On the sloping rear of an inspection robot, one panel carries the controls and the cooling air. It covers an opening of 184 × 134 mm and meets six M4 standoffs at ±101 and 0 mm across and ±76 mm up from the opening's centre, whose ends hold it 1 mm off the wall over a foam seal. It takes a stop button (40 mm head), a main switch (30 mm) and a brake release (29 mm), each for a 22.3 mm hole with a 3.2 mm key notch, an M12 fuse holder, an M16 charge socket, and a fan and an air vent, each 60 mm square with M4 screws 50 mm apart and a rain hood outside; 100 a year, in rain splash.

Everything here is a hole in a flat plate, so it is laser cut from 2 mm aluminium 5052 and powder coated. A change of switch costs only a new cutting file.

The panel is 220 × 170 mm, which laps the opening by 18 mm all round for foam and standoffs. Controls stand in one row 40 mm above the centre, with the stop button in the middle where a hand finds it first. The brake release is 42 mm away, so 7.5 mm stays free between the two heads.

Fan and vent sit below, 48 mm to either side. Their hoods end 18 mm under the stop button's head. Each has seven slots of 42 × 3.5 mm, about 1000 mm² of air passage; the bars between them are 2.5 mm wide. The key notches stop the three switches from turning when they are used.

The model, in CadQuery:

```python
"""Rear panel."""

import cadquery as cq

CLEAR = {2: 2.4, 3: 3.4, 4: 4.5, 5: 5.5, 6: 6.6, 8: 9}
PANEL = (220, 170)
PANEL_T = 2
PANEL_BORDER = 18
SWITCH_AT, LOGIC_FUSE_AT, STOP_AT, RELEASE_AT, SOCKET_AT = ((x, 40) for x in (-70, -37, 0, 42, 75))
FAN_AT, VENT_AT = (48, -28), (-48, -28)
PANEL_HOLE, SOCKET_THREAD, LOGIC_FUSE_THREAD, NOTCH = 22, 16, 12, (3.2, 1.8)  # IEC 60947-5-1: a 22.3 hole with its key notch
FAN_HOLES = 50
VENT_W = 42


def corners(width, height, x=0, y=0):
    return [(x + i * width / 2, y + j * height / 2) for i in (-1, 1) for j in (-1, 1)]


def keyed_holes(thread, spots):
    """The holes for threaded barrels, each with a notch toward +y for its lug."""
    radius = (thread + 0.3) / 2
    return (
        cq.Workplane("XY")
        .pushPoints(spots)
        .circle(radius)
        .extrude(PANEL_T)
        .pushPoints(spots)
        .box(NOTCH[0], radius + NOTCH[1], PANEL_T, centered=(True, False, False))
    )


STRIP_HOLES, STRIP_ROWS = [(k * (PANEL[0] - PANEL_BORDER) / 2, 0) for k in (-1, 0, 1)], [(0, s * (PANEL[1] - PANEL_BORDER) / 2) for s in (-1, 1)]
PANEL_HOLES = [(x, y) for _, y in STRIP_ROWS for x, _ in STRIP_HOLES]
FAN_SPOTS, VENT_SPOTS = (corners(FAN_HOLES, FAN_HOLES, *at) for at in (FAN_AT, VENT_AT))
SLOTS = [(x, y + 6 * k) for x, y in (FAN_AT, VENT_AT) for k in range(-3, 4)]

panel = (
    cq.Workplane("XY")
    .box(*PANEL, PANEL_T, centered=(True, True, False))
    .edges("|Z")
    .fillet(8)
    .cut(keyed_holes(PANEL_HOLE, [STOP_AT, SWITCH_AT, RELEASE_AT]))
    .faces(">Z")
    .workplane(origin=(0, 0, 0))
    .pushPoints(SLOTS)
    .slot2D(VENT_W, 3.5)
    .cutThruAll()
)
for spots, size in ((PANEL_HOLES + FAN_SPOTS + VENT_SPOTS, CLEAR[4]), ([SOCKET_AT], SOCKET_THREAD + 0.3), ([LOGIC_FUSE_AT], LOGIC_FUSE_THREAD + 0.3)):
    panel = panel.faces(">Z").workplane(origin=(0, 0, 0)).pushPoints(spots).hole(size)

result = panel
```
